A boat's plastic cover is held to its hull by twenty M3 x 6 screws from below, and this part receives them. Measure inward from the cover's outline and up from its lower edge.

The cover's flat underside is at z = 11.8. Its lip's inner face is 2.7 in at z = 4.7 and leans inward 6 degrees going up; the inside corner has a 2.3 radius. The hull's flange, 2.4 thick, comes up to z = 4.7 and starts 4 in. Along the sides its flat top ends 13 to 15.5 in, where it rounds down into the hull. The screws stand 7.5 in, about 93 apart, all round the 785 x 300 outline.

A closed-cell foam seal, 3 thick and 5 wide, must be squeezed by a third, whatever the screw torque. The joint dips up to 15 mm under water, and no screw may open a path inside. Keep within 18 of the outline. We build 120 boats a year.

The screws need thread, the foam needs a fixed gap, and water must not pass a screw. One continuous ring does all three.

It is routed from ABS sheet, which bonds well to the cover and takes heat-set inserts. Land, rebate and holes are all on one face, so they keep their depths in a single set-up.

The ring is 7 thick and 12.2 wide, from 3.8 to 16 in. Its outer 7.2 is a land on which the hull's flange stops. Inboard of that, a rebate 5 wide and 2 deep takes the 3 mm foam, so tightening can only squeeze it by 1 mm. Along the sides the flange rounds away under the foam's inner part, so only the outer 2 to 4.5 mm of its width is squeezed by the full third. There the part as drawn misses the need. The foam can't move out to the flat: to end 13 in it would start at 8, across the insert holes, which reach to 9.5. Instead the hull's round must be filled with hard-setting adhesive, up to 1.1 deep, and levelled flush with the flange's top out to 16 in.

The twenty insert holes are 4 in diameter and 5 deep, which leaves 2 mm of solid plastic above them. The foam runs unbroken inside the screw line. A 2 mm chamfer on the upper outer edge clears the cover's inside radius.

The part in CadQuery (millimetres):

```python
"""Nut ring. Bonded into the corner of the cover (the deck), to its flat underside and lip alike. The hull's flange stops on its land, which sets the squeeze of the gasket in the rebate. z = 0 is that land, 4.7 above the cover's lower edge."""

from math import copysign, cos, radians, tan
import cadquery as cq


def cosd(angle):
    return cos(radians(angle))


LIP_DRAFT = 6
RING_OUT = 3.8
RING_LAND = 11
RING_IN = 16
RING_T = 7
RING_CHAMFER = 2
DECK_GAP = 2
DECK_SCREW_COUNT = 20
DECK_SCREW_INSET = 7.5
INSERT_D = 4
INSERT_HOLE = 5
LIP_PLAN = [(-2, 0, 1000, LIP_DRAFT), (10, 150, 12, LIP_DRAFT), (430, 150, 1190, LIP_DRAFT), (680, 95, 480, LIP_DRAFT), (790, 0, 9, LIP_DRAFT)]


def both_sides(port, aft_draft=0):
    """A port half plan with its starboard mirror image."""
    return port + [(x, -y, r, port[k - 1][3] if k else aft_draft) for k, (x, y, r, _) in enumerate(port) if y][::-1]


LIP = both_sides(LIP_PLAN)


def plan(ring, inset):
    """The outline of a plan, with its walls moved in by inset."""
    ways = [(cq.Vector(b[:2]) - cq.Vector(a[:2])).normalized() for a, b in zip(ring, ring[1:] + ring[:1])]
    moves = [inset / cosd(draft) for *_, draft in ring]
    arcs = []
    for k, (x, y, r, _) in enumerate(ring):
        u, v = ways[k - 1], ways[k]
        turn, half = u.cross(v).z, u.getAngle(v) / 2
        corner = cq.Vector(x, y) + (u * moves[k] - v * moves[k - 1]) * (1 / turn)
        r = max(r + copysign(inset, turn), 2)
        points = (corner - u * (r * tan(half)), corner + (v - u).normalized() * (r * (1 / cos(half) - 1)), corner + v * (r * tan(half)))
        arcs.append([(p.x, p.y) for p in points])
    outline = cq.Workplane("XY").moveTo(*arcs[0][0])
    for a, b in zip(arcs, arcs[1:] + arcs[:1]):
        outline = outline.threePointArc(a[1], a[2]).lineTo(*b[0])
    return outline.close()


def round_the_lip(inset, count):
    """Places evenly spaced along the lip, alike to port and starboard."""
    line = plan(LIP, inset).val()
    stern = min(line.Edges(), key=lambda e: e.Center().x).Length() / 2 / line.Length()
    return [line.positionAt((stern + (k + 0.5) / count) % 1).toTuple()[:2] for k in range(count)]


DECK_SCREWS = round_the_lip(DECK_SCREW_INSET, DECK_SCREW_COUNT)

inserts = cq.Workplane("XY").pushPoints(DECK_SCREWS).circle(INSERT_D / 2).extrude(INSERT_HOLE)

result = (
    plan(LIP, RING_OUT)
    .extrude(RING_T)
    .faces(">Z")
    .edges()
    .chamfer(RING_CHAMFER)
    .cut(plan(LIP, RING_IN).extrude(RING_T))
    .cut(plan(LIP, RING_LAND).extrude(DECK_GAP))
    .cut(inserts)
)
```
